- Winds a 0.4 mm braided line that drives a carriage through 351 mm. One run winds on as the other winds off, and the line must not slip.
- Datum: the motor shaft's tip, distances measured back from it.
- Shaft: 5 mm, with a flat on the last 15 mm. A steel collar, 10 mm across and 6 wide, is locked on it by an M3 x 8 set screw 12 mm back. The screw starts on the flat, 2 mm from the axis.
- The upper run leads to a point 2.3 mm back, the lower run to an idler 8.9 mm back. The face of a fixed plate is 18 mm back.
- The carriage comes within 21 mm of the axis.
- Torque 0.30 N m; the line must pull at least 24 N. Line tension 30 N, up to 58 N at a stall.
- The shaft may approach 80 °C. 20 a year.

Heat rules out the softer printing plastics, so this is ABS, printed solid on its outer face without support.

The drum is 21 mm, which gives 0.30/0.0107 = 28 N. It can hardly be smaller: the collar's 10.4 mm pocket, a wall, the 2 mm ways for the line and a wall outside them fill its radius. The stroke takes 5.2 turns. With a turn or more in reserve for each run, they lie in one layer on 8.1 mm of drum, between 27 mm rims.

The line enters through a hole 6 mm from the outer face, crosses a spoke and leaves through one at 10.2 mm, so it is anchored. A third hole is spare. The turns squeeze the drum with 30/(10.7 x 0.45) = 6 MPa, so the windows are only 3 mm deep.

The bore is reamed. The set screw stands 5 mm out of the collar into a drilled 3.1 mm hole and drives the spool at about 3 MPa, with no plastic clamped.

The model, in OpenSCAD:

```openscad
// Spool. The outer face lies on z = 0; the shaft's flat faces +X.

$fn = 96;
eps = 0.01;

M3_CLOSE = 3.1;
SHAFT_D = 5;
SPOOL_D = 27;
DRUM_D = 21;
SPOOL_WIDTH = 15;
SPOOL_RIM = 1.2;
OUTER_CONE = 1.5;
INNER_CONE = 3;
SPOKE = 4.5;
SPOKE_SINK = 0.8;
WINDOW_FROM = 4.5;
WINDOW_TO = 9;
WINDOW_CORNER = 0.8;
WINDOW_DEPTH = 3;  // behind the windows the drum is solid, to bear the squeeze of the line's turns
LINE_WAY_R = 7.7;  // narrow ways run from the windows' floors past the collar to the line's holes
WINDOW_ANGLES = [135, 225];  // from the shaft's flat: the two windows that the line passes
LINE_HOLE = 2;
LINE_HOLE_ANGLE = -20;
INNER_HOLES_AT = 10.2;
MIDDLE_HOLE_AT = 6;  // from here the upper run's turns build up toward the outer face
MIDDLE_HOLE_ANGLE = 20;
COLLAR = [5, 10, 6];  // a DIN 705 A steel collar, sunk in the spool's back
COLLAR_PLAY = 0.4;  // the pocket leaves the collar free to line up with its screw
SET_SCREW_AT = 12;
COLLAR_AT = SET_SCREW_AT - COLLAR[2] / 2;
BORE_LENGTH = COLLAR_AT - COLLAR_PLAY / 2;
LEAD_IN = 0.4;

rim = SPOOL_D / 2;
drum = DRUM_D / 2;
bore = SHAFT_D / 2;
pocket = (COLLAR[1] + COLLAR_PLAY) / 2;

// Drum and flanges, with the reamed bore and the collar's pocket and their lead-ins
module body() {
    rotate_extrude()
        polygon([
            [bore, 0], [rim - LEAD_IN, 0], [rim, LEAD_IN], [rim, SPOOL_RIM],
            [drum, SPOOL_RIM + OUTER_CONE],
            [drum, SPOOL_WIDTH - SPOOL_RIM - INNER_CONE],
            [rim, SPOOL_WIDTH - SPOOL_RIM], [rim, SPOOL_WIDTH],
            [pocket + LEAD_IN, SPOOL_WIDTH], [pocket, SPOOL_WIDTH - LEAD_IN],
            [pocket, BORE_LENGTH],
            [bore + LEAD_IN, BORE_LENGTH], [bore, BORE_LENGTH - LEAD_IN]
        ]);
}

module ring() {
    difference() {
        circle(WINDOW_TO);
        circle(WINDOW_FROM);
    }
}

module windows() {
    offset(r = WINDOW_CORNER) offset(delta = -WINDOW_CORNER)
        difference() {
            ring();
            square([DRUM_D, SPOKE], center = true);
            square([SPOKE, DRUM_D], center = true);
        }
}

// A hole that leads the line into the drum, with its way along the axis to a window
module line_hole(height, angle) {
    rotate(angle) translate([LINE_WAY_R, 0, 0]) {
        translate([0, 0, WINDOW_DEPTH - eps])
            cylinder(h = height + LINE_HOLE - WINDOW_DEPTH + eps, r = LINE_HOLE / 2);
        translate([0, 0, height]) rotate([0, 90, 0])
            cylinder(h = rim - LINE_WAY_R, r = LINE_HOLE / 2);
    }
}

difference() {
    body();

    // Four windows between the spokes
    translate([0, 0, -eps])
        linear_extrude(WINDOW_DEPTH + eps) windows();

    // The spokes lie a little below hub and rim
    translate([0, 0, -eps])
        linear_extrude(SPOKE_SINK + eps) ring();

    // The collar's set screw stands out into this close hole and drives the spool as a cross pin
    translate([0, 0, SET_SCREW_AT]) rotate([0, 90, 0])
        cylinder(h = rim, d = M3_CLOSE);

    // Holes that lead the line into the drum
    for (window = WINDOW_ANGLES)
        line_hole(INNER_HOLES_AT, window - LINE_HOLE_ANGLE);
    line_hole(MIDDLE_HOLE_AT, WINDOW_ANGLES[0] - MIDDLE_HOLE_ANGLE);
}
```
